Four uprights carry a palletizing robot between a floor plate and a top plate 1,127 mm above it, and this is one of them; 800 are needed a year. Measured from its foot, horizontal rails 100 mm deep meet its two inner sides with their middles at 270 and 1,016 mm, and sheet panels lie on its two outer sides, with holes for M6 screws 30 mm from the outer corner at 283, 489, 695 and 901 mm. It carries up to 20 kN downward, and when the robot runs into its end stop the top is pushed sideways with 28 kN, at 45° to both outer sides, indoors in wood dust.

The sideways blow decides the section, because it bends the post between the rails. Their facing edges are 646 mm apart, so each of the two directions sees 28 × 0.707 × 0.646 / 2 = 6.4 kN m. I take S235 square tube, 100 × 100 × 6 mm. With its rounded corners it reaches about 190 MPa, under the 235 MPa yield; the static load adds about 9.

A closed square tube is equally stiff both ways and gives flat faces for rails and panels. It needs only a square saw cut at 1,127 mm and eight threads. These are M6, tapped straight through the wall, four in each outer face. Six millimetres of steel gives six turns of thread, which is enough for a cover panel, so no nuts or inserts are needed inside a tube that nobody can reach.

The model, in CadQuery:

```python
"""Pedestal post."""

import cadquery as cq

FOOT_Z = 1170  # the pedestal's height
PEDESTAL_HALF = 328
POST = 100
POST_WALL = 6
SOLE_T = 20
TOP_T = 23
POST_AT = PEDESTAL_HALF - POST / 2
POST_L = FOOT_Z - SOLE_T - TOP_T
PANEL_ROWS = (303, 509, 715, 921)
PANEL_X = 298
PANEL_THREAD = 6

bore = (
    cq.Workplane("XY")
    .rect(POST - 2 * POST_WALL, POST - 2 * POST_WALL)
    .extrude(POST_L)
    .edges("|Z")
    .fillet(POST_WALL)
)

tube = (
    cq.Workplane("XY")
    .rect(POST, POST)
    .extrude(POST_L)
    .edges("|Z")
    .fillet(2 * POST_WALL)
    .cut(bore)
)

# panel holes in the two outer walls
result = (
    tube
    .copyWorkplane(cq.Workplane("XZ", origin=(0, -POST / 2, 0)))
    .pushPoints([(PANEL_X - POST_AT, z - SOLE_T) for z in PANEL_ROWS])
    .circle(PANEL_THREAD / 2)
    .cutBlind(-2 * POST_WALL)
    .copyWorkplane(cq.Workplane("YZ", origin=(POST / 2, 0, 0)))
    .pushPoints([(POST_AT - PANEL_X, z - SOLE_T) for z in PANEL_ROWS])
    .circle(PANEL_THREAD / 2)
    .cutBlind(-2 * POST_WALL)
)
```
